Link between a ball nut and the lathe cross slide that it drives up and down a 35 degree slope. Datum: the screw's axis, at the seat of the nut's flange; the nut's body points uphill.

- Nut: body 50 mm in diameter and 65 mm long, flange 80 mm, six M8 on 65 mm at 0, 45, 135, 180, 225 and 315 degrees.
- Oil: the nut is fed through its seating face, 32.5 mm from the axis at 157.5 degrees. The supply is an M6 elbow on the uphill side.
- Slide: flat underside 70 mm above the axis. M10 screws 30 mm to each side, 13 and 41 mm uphill; 8 mm dowels 12 mm to each side, 27 mm uphill.
- Room: a trough 91 mm wide, 51 mm deep below the axis.
- Force along the screw: 4 kN from the cut plus 1.2 kN of weight.
- Yearly: 300.

The feed force acts 70 mm below the joint with the slide, so it tips the yoke: 5.2 kN x 70 mm = 364 N m. The yoke is 60 mm long to resist this. Tipping over its uphill edge, the two far M10 screws carry 364 / 0.109 = 3.3 kN each, well within their strength.

It is a block 84 mm wide and 110 mm high, so it clears the trough by 3.5 mm at each side and 11 mm below. The lower corners are rounded by 20 mm. Beside the 50 mm bore 17 mm of iron remains, enough for the nut's M8 threads.

Such a plain shape needs no pattern at 300 a year. It is milled from continuous-cast iron bar. Top, nut face, bore and dowel holes are finished in one set-up, because they decide whether the nut runs true to the screw. The two dowels then hold it there.

A 5 mm hole runs the full length, from an M6 port on the uphill face to the nut's oil inlet, so no pipe has to reach the flange.

The part in build123d (millimetres):

```python
"""Nut yoke. Carries the X nut under the cross slide; the nut's flange seats on z = 0"""

import math
from build123d import *

PITCH = {5: 0.8, 6: 1, 8: 1.25, 10: 1.5, 12: 1.75, 16: 2, 20: 2.5}
CORE = {5: 4.2, 6: 5, 8: 6.8, 10: 8.5, 12: 10.2, 16: 14, 20: 17.5}
BLOCK_TOP = {35: 55, 30: 45}
NUT_BODY = 50
NUT_CIRCLE = 65
NUT_ANGLES, NUT_OIL_ANGLE = (0, 45, 135, 180, 225, 315), 157.5
LUG_LENGTH, LUG_HALF, LUG_DROP = 60, 43, 40
DOWEL = 8
DOWEL_SUNK = 14
X_SCREW_N = 128
SADDLE_TOP = 153
SLIDE_UNDER = SADDLE_TOP + BLOCK_TOP[30]
YOKE_BOLTS = (60, 28)
YOKE_BOLT_Z = -27
YOKE_DOWELS = 24
CUT = Mode.SUBTRACT


def polar(radius, angle):
    return radius * math.cos(math.radians(angle)), radius * math.sin(math.radians(angle))


def frame(origin, z, x=None):
    return Plane(origin=origin, x_dir=x, z_dir=z).location


UPRIGHT = Rot(-90, 0, 0)  # turns z onto y


def outline(points, radius=0):
    """A polygon; a third number after a corner is its own radius."""
    with BuildSketch() as shape:
        Polygon(*[p[:2] for p in points], align=None)
        for p in points:
            if r := p[2] if len(p) > 2 else radius:
                fillet(shape.vertices().sort_by_distance((*p[:2], 0))[0], r)
    return shape.sketch


def prism(axis, span, points, radius=0):
    """An outline drawn along "x" (points are y, z), "y" (x, z) or "z" (x, y)."""
    plane = {"x": Plane.YZ.offset(span[0]), "y": Plane.XZ.offset(-span[1]), "z": Plane.XY.offset(span[0])}[axis]
    with BuildPart() as bar:
        with BuildSketch(plane):
            add(outline(points, radius))
        extrude(amount=span[1] - span[0])
    return bar.part


def turned(points):
    """A profile of radius and z, revolved about z."""
    with BuildPart() as body:
        with BuildSketch(Plane.XZ):
            add(outline(points))
        revolve(axis=Axis.Z)
    return body.part


def both_sides(half):
    """An outline from its half on +x."""
    return half + [(-p[0], *p[1:]) for p in reversed(half) if p[0]]


def round_bar(diameter, z0, z1, mode=Mode.ADD):
    with Locations((0, 0, (z0 + z1) / 2)):
        Cylinder(diameter / 2, abs(z1 - z0), mode=mode)


def bore(diameter, z0, z1):
    round_bar(diameter, z0, z1, CUT)


def drilled(places, d, depth):
    """Blind holes down -z of each place, with the drill's point below their depth."""
    with Locations(*places):
        add(turned([(0, 0), (d / 2, 0), (d / 2, -depth), (0, -depth - 0.3 * d)]), mode=CUT)


def tapped(places, d, depth, core=None, run_out=None):
    """Blind threads down -z of each place, with the core hole and the drill's point below them."""
    r, end = (core or CORE[d]) / 2, depth + (run_out or 2 * PITCH[d])
    tool = turned([(0, 0), (d / 2, 0), (d / 2, -depth), (r, -depth), (r, -end), (0, -end - 0.6 * r)])
    with Locations(*places):
        add(tool, mode=CUT)


def nut_bolts(place, station):
    """Places of the nut's six M8 threads."""
    return [place * Pos(*polar(NUT_CIRCLE / 2, a), station) for a in NUT_ANGLES]


NUT_FACE_PORT = polar(NUT_CIRCLE / 2, NUT_OIL_ANGLE)
YOKE_TOP = SLIDE_UNDER - X_SCREW_N
YOKE_THREADS = [Pos(side * YOKE_BOLTS[0] / 2, YOKE_TOP, YOKE_BOLT_Z + row * YOKE_BOLTS[1] / 2) * UPRIGHT for side in (-1, 1) for row in (-1, 1)]
YOKE_PINS = [Pos(side * YOKE_DOWELS / 2, YOKE_TOP, YOKE_BOLT_Z) * UPRIGHT for side in (-1, 1)]
YOKE_PORT = frame((*NUT_FACE_PORT, -LUG_LENGTH), (0, 0, -1), (0, 1, 0))
YOKE_OUTLINE = both_sides([(LUG_HALF - 1, -LUG_DROP, 20), (LUG_HALF - 1, YOKE_TOP)])

with BuildPart() as yoke:
    add(prism("z", (-LUG_LENGTH, 0), YOKE_OUTLINE))
    bore(NUT_BODY, -LUG_LENGTH, 0)
    tapped(nut_bolts(Pos(), 0), 8, 16)
    tapped(YOKE_THREADS, 10, 19)
    drilled(YOKE_PINS, DOWEL, DOWEL_SUNK + 2)
    tapped([YOKE_PORT], 6, 8, run_out=LUG_LENGTH)  # oil to the nut

result = yoke.part
```
